When a press tool is opened for service, the rising bushes roll its ball cages up their guide posts and could draw them off. This part keeps one cage on its post.

- Datum: the flat top of the 32 mm post, 30 mm in diameter inside a 1 mm chamfer, with an M5 thread 16 mm deep in its centre.
- The cage is a brass sleeve, 33 mm bore and 39 mm outside. It arrives from below, pressed up by a spring with about 20 N.
- A bush with a 39.99 mm bore must pass freely over this part each time the tool is opened or closed.
- The ram comes to 10.5 mm above the datum. The head of the M5 × 16 button screw, 9.5 × 2.75 mm, counts within that height.
- Workshop air and light oil.
- 40 a year.

The cage must be caught, yet the bush must pass. A 39 mm disc does both: it covers the cage's whole 3 mm wall and leaves about 0.5 mm all round inside the bush. A 0.5 mm chamfer on the upper rim helps the bush over it.

The load is light, so free-cutting steel turned from bar is enough. Zinc protects it from rust.

The disc is 4.5 mm thick, with a 5.5 mm hole for the screw. A dish 1.5 mm deep, 29 mm wide at its mouth with a sloping side, lowers the screw head. The head then ends 5.75 mm above the post, well below the ram. Under the head 3 mm of metal remains, so the 16 mm screw goes 13 mm into the thread.

The part in build123d (millimetres):

```python
"""Cage stop."""

from build123d import *

MOUTH = 0.5
CAGE_D = 39
CAP_T, DISH_D, DISH_DEPTH, DISH_SLOPE = 4.5, 29, 1.5, 1.5
CAP_CLEAR = 5.5

with BuildPart() as cap:
    with BuildSketch(Plane.XZ):
        floor = CAP_T - DISH_DEPTH
        Polygon((CAP_CLEAR / 2, 0), (CAGE_D / 2, 0), (CAGE_D / 2, CAP_T - MOUTH), (CAGE_D / 2 - MOUTH, CAP_T),
                (DISH_D / 2, CAP_T), (DISH_D / 2 - DISH_SLOPE, floor), (CAP_CLEAR / 2, floor), align=None)
    revolve(axis=Axis.Z)

result = cap.part
```
